This strip closes the lower edge of a robot's front bumper, clears sills 14 mm high and backs up the bumper's window when the 3.4 kg robot runs into furniture at 0.3 m/s. Taking the body's axis and the floor as datum, eight screw bosses of the bumper end 62 mm up on a 157.2 mm radius, at 8.3, 38.8, 63.8 and 88.2 degrees to either side of the nose; the window's lower edge is 25 mm up with an inner radius of 162.5 mm, a ridge on its lowest 7 mm stands 1.2 mm proud and meets furniture first, and two sprung levers push forward at 30 to 33.5 mm height just behind the front pair of bosses. The bumper has an outer radius of 165 mm and ends 6 mm behind the axis; 13 mm behind the axis the body widens to the same radius. The strip moves back 3.5 mm with the bumper, past a body of 149 mm radius and three sensor housings, 14 by 31 mm, centred at 147 mm radius at the nose and 151 mm at 74.7 degrees to each side; 100,000 a year.

The underside starts 14.5 mm above the floor at the nose and rises toward the ends. Its inner edge has a 152.7 mm radius: the body's 149 plus 3.5 of travel leaves 0.2 mm. Cut-outs follow the three sensor housings with 0.4 mm of clearance, in both end positions of the stroke.

The bosses end far above the strip, so eight hollow columns reach up to them. Each is 8.6 mm across at the bottom with a wall of about 1.5 mm, and the bore tapers to 4.6 mm, still enough for a 2.2 screw's head. The front pair also gives the levers something to push on.

Behind the window an upstand rises 6 mm above the joint with a gap of 0.05 mm, so a knock passes into the strip and not into the window's fixing. That gap is nominal: mouldings this wide vary by some tenths of a millimetre, so the upstand's face is set to the window in the mould after the first shots, and the window flexes across what gap is left. ABS takes such knocks, and the whole piece, columns included, draws vertically from one mould.

CAD program (FreeCAD, mm):

```python
"""Bumper strip."""

from math import atan2, cos, radians, sin, tan
import FreeCAD as App
import Part
from FreeCAD import Vector

DRAFT = 0.6
WALL = 2.5
CLEAR_S = 2.5
BODY_R = 165
BUMPER_X = 6
BUMPER_Z = 25
BUMPER_TRAVEL = 3.5
UPSTAND_TOP = 31
STRIP_R, STRIP_Z, STRIP_END_Z, STRIP_SCREW_R, STRIP_ANGLES = 153, 14.5, 21, 157.2, (8.3, 38.8, 63.8, 88.2)
STRIP_COLUMN_D, STRIP_BORE, STRIP_COLUMN_TOP = 8.6, 5.6, 62
CLIFFS = [(147, 180), (151, 105.3), (151, -105.3)]  # radius, bearing
CLIFF_W = 9
CLIFF_L = 26


def pair(x, y):
    return [(x, -y), (x, y)]


def pairs(points):
    return [p for x, y in points for p in pair(x, y)]


def polar(r, angle):
    return (r * cos(radians(angle)), r * sin(radians(angle)))


def pins(points, d, z0, z1):
    """Upright round pins, narrowing toward z1."""
    top_r = d / 2 - (z1 - z0) * tan(radians(DRAFT))
    return [Part.makeCone(d / 2, top_r, z1 - z0, Vector(x, y, z0)) for x, y in points]


def bores(points, d, z0, z1):
    return [Part.makeCylinder(d / 2, z1 - z0, Vector(x, y, z0)) for x, y in points]


def turned(profile):
    """Revolves a profile of (radius, z) about the Z axis."""
    points = [Vector(r, 0, z) for r, z in profile]
    face = Part.Face(Part.makePolygon(points + points[:1]))
    return face.revolve(Vector(0, 0, 0), Vector(0, 0, 1), 360)


def behind(x, z0, z1):
    """The space behind x, its front face drafted back toward z1."""
    x1 = x - abs(z1 - z0) * tan(radians(DRAFT))
    points = [Vector(-200, -200, z0), Vector(x, -200, z0), Vector(x1, -200, z1), Vector(-200, -200, z1)]
    return Part.Face(Part.makePolygon(points + points[:1])).extrude(Vector(0, 400, 0))


def cliff_rooms(grow):
    w, l, r = CLIFF_W + 2 * grow, CLIFF_L + 2 * grow, max(2 + grow, 0.6)
    room = Part.makeBox(w, l, BUMPER_Z - STRIP_Z + 1, Vector(-w / 2, -l / 2, STRIP_Z - 1))
    room = room.makeFillet(r, [e for e in room.Edges if abs(e.Vertexes[0].Z - e.Vertexes[1].Z) > 1])
    return [room.translated(Vector(d, 0, 0)).rotated(Vector(0, 0, 0), Vector(0, 0, 1), a) for d, a in CLIFFS]


def strip_screws():
    return pairs(polar(STRIP_SCREW_R, 180 - a) for a in STRIP_ANGLES)


def strip_bores():
    return pins(strip_screws(), STRIP_BORE, STRIP_Z - 1, STRIP_COLUMN_TOP - 1.8)


def chin(t):
    """The bumper's lower edge as one solid, t inside its skin; it rises toward its ends."""
    body = Part.makeCone(BODY_R - 2.6 - t, BODY_R - 0.2 - t, BUMPER_Z - STRIP_Z + 1, Vector(0, 0, STRIP_Z - 1))

    # space below the edge, its bend rounded
    bend_r = 250
    bend = Vector(-45, -200, STRIP_Z + t)
    end = Vector(BUMPER_X + 4, -200, STRIP_END_Z + 0.5 + t)
    angle = atan2(end.z - bend.z, end.x - bend.x)
    reach = bend_r * tan(angle / 2)
    start = bend + Vector(-reach, 0, 0)
    middle = start + Vector(bend_r * sin(angle / 2), 0, bend_r * (1 - cos(angle / 2)))
    stop = bend + Vector(reach * cos(angle), 0, reach * sin(angle))
    lines = Part.makePolygon([
        stop,
        end,
        Vector(BUMPER_X + 4, -200, 0),
        Vector(-200, -200, 0),
        Vector(-200, -200, STRIP_Z + t),
        start,
    ])
    wire = Part.Wire(lines.Edges + [Part.Arc(start, middle, stop).toShape()])
    return body.cut(Part.Face(wire).extrude(Vector(0, 400, 0)))


# upstand that takes the knocks on the window's ridge
r = BODY_R - WALL - 0.05
upstand = turned([
    (r - 1.95, STRIP_Z + 1.5),
    (r - 0.4, STRIP_Z + 1.5),
    (r + 0.6, BUMPER_Z),
    (r, BUMPER_Z),
    (r - 0.08, UPSTAND_TOP - 1),
    (r - 0.6, UPSTAND_TOP),
    (r - 1.75, UPSTAND_TOP),
])
upstand = upstand.common(behind(BUMPER_X - 1, STRIP_Z, UPSTAND_TOP + 1))

strip = upstand.multiFuse(pins(strip_screws(), STRIP_COLUMN_D, STRIP_Z, STRIP_COLUMN_TOP)).removeSplitter()
strip = strip.cut(Part.makeCylinder(BODY_R, BUMPER_Z).cut(chin(1)))

skin = chin(0).cut(chin(2.3))
skin = skin.cut(Part.makeCylinder(STRIP_R - 0.3, BUMPER_Z))
skin = skin.common(behind(BUMPER_X, BUMPER_Z, STRIP_Z - 1))
strip = strip.fuse(skin).removeSplitter()

# groove at the front, 0.3 deep
groove = Part.makeBox(200, 0.6, BUMPER_Z - STRIP_Z + 1, Vector(-200, -0.3, STRIP_Z - 1))
strip = strip.cut(groove.cut(chin(0.3)))

strip = strip.cut(strip_bores())
strip = strip.cut(bores(strip_screws(), CLEAR_S, STRIP_COLUMN_TOP - 2, STRIP_COLUMN_TOP))

for shift in (0, -BUMPER_TRAVEL):  # room for the cliff sensors
    strip = strip.cut([room.translated(Vector(shift, 0, 0)) for room in cliff_rooms(WALL + 0.4)])

result = strip.removeSplitter()
Part.show(result)
```
